High up in the drone's fin, the two side skins run on behind the rear post with nothing between them. They are 0.45 mm plastic sheet and would flutter or dent. Please design a level spacer to go between them there.

- It starts at the back face of the post, which is 4 mm plywood, and is bonded to it.
- The gap between the skins' inner faces is 9.5 mm at the post and 2.4 mm at 74 mm aft. It closes at the trailing edge, 94 mm aft.
- The skins are bonded on afterwards, one from each side. Their inner faces are uneven by about 0.1 mm.
- Side load from the air: about 5 N.
- Tail weight costs nearly three times as much again in nose ballast.

We build 300 aircraft a year, with one of these in each.

At 5 N strength is no question; the spacer has to hold the right width and weigh next to nothing. Laser-cut plywood, 3 mm thick, gives each skin a 3 mm strip to bond to and stands square against the post while the glue sets.

The plan view is a slim wedge with gently curved sides that follow the skins. It is about 9 mm wide at the post and 2 mm at its rear end. On each side I leave 0.18 mm for glue, which takes up the skins' unevenness, so the spacer never pushes a bulge into the thin sheet.

It is 74 mm long and stops 20 mm before the trailing edge. Further back it would be thinner than 2 mm, where a laser chars plywood through, and there the skins nearly touch and stiffen each other. It has no lightening hole, because the piece weighs about a gram. It is symmetrical, so it cannot be fitted upside down.

The model, in CadQuery:

```python
"""Upper fin rib: the level spacer behind the fin's post.

x runs forward from the tip of the drone's spinner: the post's back face is at x = -1680, and the rib runs aft from it to -1754.
The rib's mid-plane is drawn at z = 0; in the drone it lies 235 mm above the thrust line.
"""

import math
import cadquery as cq

THICK_BOND = 0.18
PARTING = 0.08
RIGHT, LEFT = -1, 1
SIDES = (LEFT, RIGHT)
THIN_PLY = 3
PLY = 4
POST_X = -1678
FIN = dict(nose=670, lead=59.5, tail=0, trail=0, span=319, tip=25, setback=16, above=0.017, plus=2.5)
FIN_AT = (-1812, 0, 48)
FIN_LEAN = 11.5
FIN_RIBS = (140, 235)
FIN_RIB_END = 20


def tan(degrees):
    return math.tan(math.radians(degrees))


def spread(first, last, count):
    return [first + (last - first) * k / count for k in range(count + 1)]


def plan(foil, y):
    """Nose, tail and the share of full thickness at y."""
    out = max(y - foil["span"] + foil["tip"], 0) / foil["tip"]
    nose = foil["nose"] - y * tan(foil["lead"]) - foil["setback"] * (1 - math.sqrt(1 - (0.96 * out) ** 2))
    return nose, foil["tail"] + y * tan(foil["trail"]), 1 - 0.99 * out ** 5


def foil_height(foil, s, y):
    """Distance of the skin's inside from the chord plane, a share s of the chord behind the nose."""
    nose, tail, full = plan(foil, y)
    s = min(max(s, 0), 1)
    naca = 2.969 * math.sqrt(s) - 1.26 * s - 3.516 * s ** 2 + 2.843 * s ** 3 - 1.036 * s ** 4
    return (foil["above"] * (nose - tail) + foil["plus"]) * naca * full + PARTING


def inside(foil, x, y):
    nose, tail, _ = plan(foil, abs(y))
    return foil_height(foil, (nose - x) / (nose - tail), abs(y))


def fin_half(x, z):
    p = FIN_LOCAL.toLocalCoords(cq.Vector(x, 0, z))
    return inside(FIN, p.x, p.y)


FIN_LOCAL = cq.Plane(
    origin=FIN_AT,
    xDir=(math.cos(math.radians(FIN_LEAN)), 0, -math.sin(math.radians(FIN_LEAN))),
    normal=(0, -1, 0),
)


def fin_rib(z, front, rear):
    edge = [(x, min(fin_half(x, z + way * THIN_PLY / 2) for way in SIDES) - THICK_BOND) for x in spread(front, rear, 12)]
    back = [(x, -y) for x, y in edge[::-1]]
    steps = [float(k) for k in range(len(edge))]
    return (
        cq.Workplane("XY")
        .spline(edge, parameters=steps)
        .lineTo(*back[0])
        .spline(back, parameters=steps)
        .close()
        .extrude(THIN_PLY / 2, both=True)
    )


z = FIN_RIBS[1]

result = fin_rib(z, POST_X - PLY / 2, FIN_AT[0] + (z - FIN_AT[2]) * tan(FIN_LEAN) + FIN_RIB_END)
```
